The robot's hoist motor lies across a 4 mm sheet deck that is too soft to hold it alone. Design its mount. Datum: the motor's axis, at the gearbox face; x runs along the deck, to the right as seen from in front of that face.

- Gearbox: 70 mm pilot, four M6 threads on a 90 mm circle, at 45° to the deck.
- Deck: surface 116 mm below the axis, with M6 clearance holes at x ±55, ±165 and ±275, in a line 6 mm in front of the gearbox face.
- Stiff upright plates at x ±316, each with an M6 hole 96 mm below the axis, also 6 mm in front of the gearbox face.
- Two 20 mm drum shafts cross the mount's plane at x ±184, level with the axis.
- Two belt idlers, each on an M8 bolt: one at x 98, 24.5 mm above the axis, the other diagonally opposite.

Peak torque is 36 N·m. The ceiling is 72 mm above the axis. 500 a year.

The deck would twist under the motor, so the mount runs its whole length and ends against both upright plates. Over 632 mm the peak torque becomes a couple of only 36/0.632 = 57 N.

It is one flat plate of 6061-T6, 12 mm thick. That leaves 3 mm each side of the M6 threads in its lower edge and ends; these are 14 mm deep. Laser cutting gives the outline without tooling.

The outline follows the shafts. Towards the ends the plate is a rib only 40 mm high, so its top passes 66 mm below the drum shafts. In the middle it rises to 46 mm above the axis, round the gearbox and both idler bolts.

Only the 70 mm pilot is bored to a fit. The drilling jig then sits in the pilot, so the other holes are true to the motor's axis. The gearbox screws are countersunk.

The model, in FreeCAD:

```python
"""Hoist motor mount. A rib along the whole deck, which takes the hoist's torque out to both upright plates"""

import math
import FreeCAD as App
import Part
from FreeCAD import Vector

SEAT_D = 316  # from the motor's axis to each upright plate
DECK_Z = 520
DECK_T = 4
HOIST_Z = 640
SHAFT_X = 184
MOUNT_T = 12
GEARBOX_PCD = 90
IDLER_DROP = 24.5
IDLER_THROW = 6
RIB_H = 40  # of the motor mount where it meets the upright plates
PITCH = {3: 0.5, 4: 0.7, 5: 0.8, 6: 1, 8: 1.25, 16: 2}
CLEARANCE = {3: 3.4, 4: 4.5, 5: 5.5, 6: 6.6, 8: 9, 16: 17}
SUNK_HEAD = 2.24  # ISO 10642, times d
X, Y, Z = Vector(1, 0, 0), Vector(0, 1, 0), Vector(0, 0, 1)
BOTH = (-1, 1)


def bolt_circle(pcd, count, start=0, at=(0, 0), z=0):
    turns = [math.radians(start + 360 * k / count) for k in range(count)]
    return [(at[0] + pcd / 2 * math.cos(a), at[1] + pcd / 2 * math.sin(a), z) for a in turns]


def tap_drill(size, depth):
    """Diameter and depth of the hole that a blind thread is cut in."""
    return round(size - PITCH[size], 1), depth + 3 * PITCH[size]


def hole_shape(kind, size, at, along, depth):
    d = CLEARANCE[size] if kind == "sunk" else size
    hole = Part.makeCylinder(d / 2, depth, at, along)
    if kind == "sunk":
        head = SUNK_HEAD * size
        hole = hole.fuse(Part.makeCone(head / 2, d / 2, (head - d) / 2, at, along))
    if kind == "blind":
        core, deep = tap_drill(size, depth)
        hole = hole.fuse(Part.makeCylinder(core / 2, deep, at, along))
    return hole


def drill(part, patterns):
    """Cuts patterns of holes into the part."""
    for kind, size, points, along, depth in patterns:
        for at in points:
            part = part.cut(hole_shape(kind, size, Vector(*at), along, depth))
    return part


def rounded(corners, height):
    """The prism of a polygon, given counter-clockwise as (x, y) or (x, y, radius)."""
    points = [Vector(corner[0], corner[1], 0) for corner in corners]
    prism = Part.Face(Part.makePolygon(points + points[:1])).extrude(Z * height)
    for x, y, radius in (corner for corner in corners if len(corner) > 2):
        middle = Vector(x, y, height / 2)
        edges = [e for e in prism.Edges if (e.CenterOfMass - middle).Length < 0.001]
        prism = prism.makeFillet(radius, edges)
    return prism


MOUNT_SCREW_X = (-275, -165, -55, 55, 165, 275)
AXIS_H = HOIST_Z - DECK_Z - DECK_T  # of motor and shafts above the deck
MOUNT_HALF = [(SEAT_D, -AXIS_H), (SEAT_D, RIB_H - AXIS_H), (140, RIB_H - AXIS_H, 30), (112, 46, 10)]
MOUNT_OUTLINE = MOUNT_HALF + [(-x, *rest) for x, *rest in reversed(MOUNT_HALF)]
# kind, size, points, along, depth
MOUNT_HOLES = {
    "pilot": ("bore", 70, [(0, 0, MOUNT_T)], Z * -1, MOUNT_T),
    "gearbox": ("sunk", 6, bolt_circle(GEARBOX_PCD, 4, 45, z=MOUNT_T), Z * -1, MOUNT_T),
    "idlers": ("tap", 8, [(s * (SHAFT_X / 2 + IDLER_THROW), s * IDLER_DROP, MOUNT_T) for s in BOTH], Z * -1, MOUNT_T),
    "foot": ("blind", 6, [(x, -AXIS_H, MOUNT_T / 2) for x in MOUNT_SCREW_X], Y, 14),
    **{f"end {s}": ("blind", 6, [(s * SEAT_D, RIB_H / 2 - AXIS_H, MOUNT_T / 2)], X * -s, 14) for s in BOTH},
}

mount = rounded(MOUNT_OUTLINE, MOUNT_T)
mount = drill(mount, MOUNT_HOLES.values())

result = mount
Part.show(result)
```
